3,000 a year: the input shaft for the filling speed of a hand-cranked stuffer. Distances are along the shaft from the machine's middle plane.

It turns in a 12 mm bush at 16 to 32 mm and a 14 mm bush at 57 to 71 mm. Thrust washers and a wave washer pressing with 70 N fill the space beside the bushes and leave 33.2 to 51 mm for your pinion, which they bear on at both ends.

The pinion drives a 47-tooth gear, module 1.25, 20 degrees, profile shift -0.4, at 34.5 to 46.5 mm, on 37.5 mm centres.

The crank has a 26 mm hub and a socket 18.5 mm deep for a 13.8 mm end with six round grooves, 4 mm wide on a 14.2 mm circle. The hub stops when the shaft meets the socket's floor. A bolt head 17.7 mm to one side stands out to 80.3 mm, and the hub must clear it.

Worst case is 100 N on the grip, 173 mm out and 91 mm beyond the hub's mouth.

The centres fix the tooth count: 2 x 37.5 / 1.25 - 47 = 13. A shift of +0.4 avoids undercut and balances the gear's -0.4. The teeth fill the whole 33.2 to 51 mm, so their ends are the thrust faces.

The root diameter is 14.1 mm and the outer journal 13.96 mm, so the hob runs out over the journal without cutting into its finished size. The inner journal is 11.96 mm.

The shaft ends at 100 mm. With 18.5 mm of socket the hub's mouth stops at 81.5 mm, 1.2 mm clear of the bolt head.

The splines are the weakest section. On the 10.2 mm circle inside the grooves, 17.3 Nm gives 83 MPa in torsion, and 100 N x 94 mm gives 90 MPa in bending. Case-hardened 16MnCr5 carries that easily; the hard surface is there for the teeth, journals and thrust faces. Journals are ground, with reliefs at both shoulders, and the shaft is nickel-plated.

The model, in FreeCAD:

```python
"""Slow shaft."""

from math import acos, cos, degrees, pi, radians, sin, tan
import FreeCAD as App
import Part
from FreeCAD import Vector

SPAN = 142
INSIDE = SPAN / 2
SLOW_PINION = (1.25, 13, 0.4)
SPLINES = 6
SPLINE_D = 13.8
SPLINE_L = 22
GROOVE_CIRCLE = 14.2
SPLINE_GROOVE = 4
PRESSURE, BACKLASH = radians(20), 0.12
SLOW_END = 100
INNER_BUSH = (12, 16, 16)
OUTER_BUSH = (14, 20, 14)
INNER_WASHER, OUTER_WASHER = (12, 18, 1.2), (14, 20, 1.5)  # hardened, DIN 988 S
WAVE = (15, 19.5, 3)
CENTRE_HOLE = 2
PLAY = 0.04
INNER_BUSH_X = 16
WAVE_X = INSIDE - OUTER_BUSH[2] - OUTER_WASHER[2] - WAVE[2]
SLOW_TEETH = (INNER_BUSH_X + INNER_BUSH[2] + INNER_WASHER[2], WAVE_X - OUTER_WASHER[2])
RELIEF_R, RELIEF_UNDER = 1, 0.5
SLOW_RELIEFS = [(INNER_BUSH[0] - RELIEF_UNDER, SLOW_TEETH[0] - RELIEF_R), (OUTER_BUSH[0] - RELIEF_UNDER, SLOW_TEETH[1] + RELIEF_R)]
Z = Vector(0, 0, 1)


def tip_d(module, count, shift):
    return module * (count + 2 + 2 * shift)


def root_d(module, count, shift):
    return module * (count - 2.5 + 2 * shift)


def polar(r, angle):
    return Vector(r * cos(radians(angle)), r * sin(radians(angle)), 0)


def flank(module, count, shift):
    """Points (radius, degrees from the tooth's middle) up one involute flank."""
    base, root, tip = module * count / 2 * cos(PRESSURE), root_d(module, count, shift) / 2, tip_d(module, count, shift) / 2 + 0.1
    half = (pi / 2 + 2 * shift * tan(PRESSURE) - BACKLASH / module) / count + tan(PRESSURE) - PRESSURE
    radii = [max(base, root) + (tip - max(base, root)) * k / 4 for k in range(5)]
    return [(r, degrees(half - tan(acos(base / r)) + acos(base / r))) for r in radii]


def spline(points):
    curve = Part.BSplineCurve()
    curve.interpolate(points)
    return curve.toShape()


def tooth_gaps(gear, z0, z1):
    """What the hob takes out between z0 and z1, leaving a tooth on +X."""
    side, root, step = flank(*gear), root_d(*gear) / 2, 360 / gear[1]
    near, far = [polar(r, a) for r, a in side], [polar(r, step - a) for r, a in side]
    floor = polar(root, side[0][1]), polar(root, step / 2), polar(root, step - side[0][1])
    top = polar(side[-1][0] + 1, step / 2)
    outline = Part.Wire([
        Part.makeLine(floor[0], near[0]),
        spline(near),
        Part.makeLine(near[-1], top),
        Part.makeLine(top, far[-1]),
        spline(far[::-1]),
        Part.makeLine(far[0], floor[2]),
        Part.Arc(floor[2], floor[1], floor[0]).toShape(),
    ])
    outline.translate(Vector(0, 0, z0))
    gap = Part.Face(outline).extrude(Vector(0, 0, z1 - z0))
    return [gap.rotated(Vector(), Z, k * step) for k in range(gear[1])]


def splined_end(end):
    return [(SPLINE_D / 2, end - 1), (SPLINE_D / 2 - 1, end)]


def splined_shaft(profile, reliefs):
    """A turned shaft with a centre hole and splines at its end, and a grinding relief (diameter, z) at each shoulder."""
    end = profile[-1][1]
    points = [(0, profile[0][1]), *profile, (CENTRE_HOLE, end), (0, end - CENTRE_HOLE), (0, profile[0][1])]
    outline = Part.makePolygon([Vector(0, r, z) for r, z in points])
    shaft = Part.Face(outline).revolve(Vector(), Z, 360)
    for d, z in reliefs:
        shaft = shaft.cut(Part.makeTorus(d / 2 + RELIEF_R, RELIEF_R, Vector(0, 0, z), Z))
    groove = Part.makeCylinder(SPLINE_GROOVE / 2, SPLINE_L, Vector(GROOVE_CIRCLE / 2, 0, end - SPLINE_L))
    grooves = [groove.rotated(Vector(), Z, (180 + 360 * k) / SPLINES) for k in range(SPLINES)]
    return shaft.cut(grooves)


def slow_shaft_profile():
    inner, outer, tip = (INNER_BUSH[0] - PLAY) / 2, (OUTER_BUSH[0] - PLAY) / 2, tip_d(*SLOW_PINION) / 2
    z0, z1 = SLOW_TEETH
    return [(inner - 0.5, INNER_BUSH_X), (inner, INNER_BUSH_X + 0.5), (inner, z0), (tip - 0.5, z0), (tip, z0 + 0.5), (tip, z1 - 0.5), (tip - 0.5, z1),
            (outer, z1), (outer, INSIDE), (SPLINE_D / 2, INSIDE + 1), *splined_end(SLOW_END)]


shaft = splined_shaft(slow_shaft_profile(), SLOW_RELIEFS)

result = shaft.cut(tooth_gaps(SLOW_PINION, *SLOW_TEETH)).removeSplitter()
Part.show(result)
```
